Six of these hold the plastic duct of an underwater thruster to its steel pod, leaning 38 degrees from radial; a year's pairs take 2,400. From the floor of the pod's hole, an M3 thread goes 6 mm inward, and a 4.03 mm reamed bore comes nearly 8 mm outward, its first 0.5 mm left at 3.9 mm. The duct's inner face lies square to the axis at 56.5 mm and has a 4.1 mm hole. Through it an M2.5 screw clamps a steel spacer, 4 mm outside and 5 mm long, onto the end, and reaches 4.4 mm further. Together the six carry 75 N of thrust and a sideways knock of 100 N in salt water, and the duct may not move by more than 1 mm.

Bending at the pod decides the strength, so the full 4 mm has to enter the reamed bore, with the M3 stud only drawing it home. I use cold-drawn 316 bar to h9: it fits the bore as delivered and is stronger than soft bar.

The duct needs a shoulder to sit on. Turning it from thicker stock would mean cutting a slender 4 mm rod over its whole length and losing the drawn skin. At 2,400 a year it pays to upset a collar instead, 6 mm across and 1.2 mm thick, with two flats at 5 mm for a spanner.

The inner end is turned to 3.8 mm for 0.7 mm, to clear what the reamer leaves. The 5 mm stud has a relief at its root so that the rod seats fully. The outer end is tapped M2.5 for 5.5 mm, more than the screw's 4.4. I estimate 0.3 mm of movement at the duct, still to be tested.

The part in CadQuery (millimetres):

```python
"""Rod."""

import cadquery as cq

EDGE = 0.3  # broken edges
ROD_D = 4
ROD_FLOOR, ROD_SEAT = -7.5, 49  # along the rod, from where it enters the pod
ROD_M = 3
ROD_STUD = 5
DUCT_M = 2.5
DUCT_PITCH = 0.45
ROD_TAPPED = 5.5
ROD_DRILLED = 7.5
STUD_CORE, STUD_RELIEF = 2.3, 1.3
ROD_TIP_D = 3.8
ROD_TIP_L = 0.7
ROD_COLLAR_D, ROD_COLLAR_T, ROD_FLATS = 6, 1.2, 5


def section(profile):
    """The half section of a round piece, to revolve about z."""
    return cq.Workplane("XZ").polyline([(d / 2, z) for d, z in profile]).close()


ROD_L = ROD_SEAT - ROD_FLOOR
ROD_STUD_PROFILE = [
    (STUD_CORE, -ROD_STUD),
    (ROD_M, -ROD_STUD + 0.35),
    (ROD_M, -STUD_RELIEF),
    (STUD_CORE, -STUD_RELIEF),
    (STUD_CORE, 0),
    (ROD_TIP_D, 0),
    (ROD_TIP_D, ROD_TIP_L),
    (ROD_D, ROD_TIP_L + EDGE),
]


def tapped(m, pitch, z, thread, drilled):
    """A blind tapped hole from z downward, with its drill's point."""
    core = m - pitch
    return [(0, z), (m, z), (m, z - thread), (core, z - thread), (core, z - drilled), (0, z - drilled - 0.3 * core)]


neck = ROD_L - ROD_COLLAR_T
rod = section(
    [(0, -ROD_STUD), *ROD_STUD_PROFILE, (ROD_D, neck), (ROD_COLLAR_D, neck), (ROD_COLLAR_D, ROD_L), (0, ROD_L)]
).revolve(360, (0, 0, 0), (0, 1, 0))

# spanner flats
flats = (
    cq.Workplane("XY", origin=(0, 0, ROD_L))
    .pushPoints([(0, ROD_FLATS / 2 + 1), (0, -ROD_FLATS / 2 - 1)])
    .rect(ROD_COLLAR_D, 2)
    .extrude(-ROD_COLLAR_T)
)
hole = section(tapped(DUCT_M, DUCT_PITCH, ROD_L, ROD_TAPPED, ROD_DRILLED)).revolve(360, (0, 0, 0), (0, 1, 0))

result = rod.cut(flats).cut(hole)
```
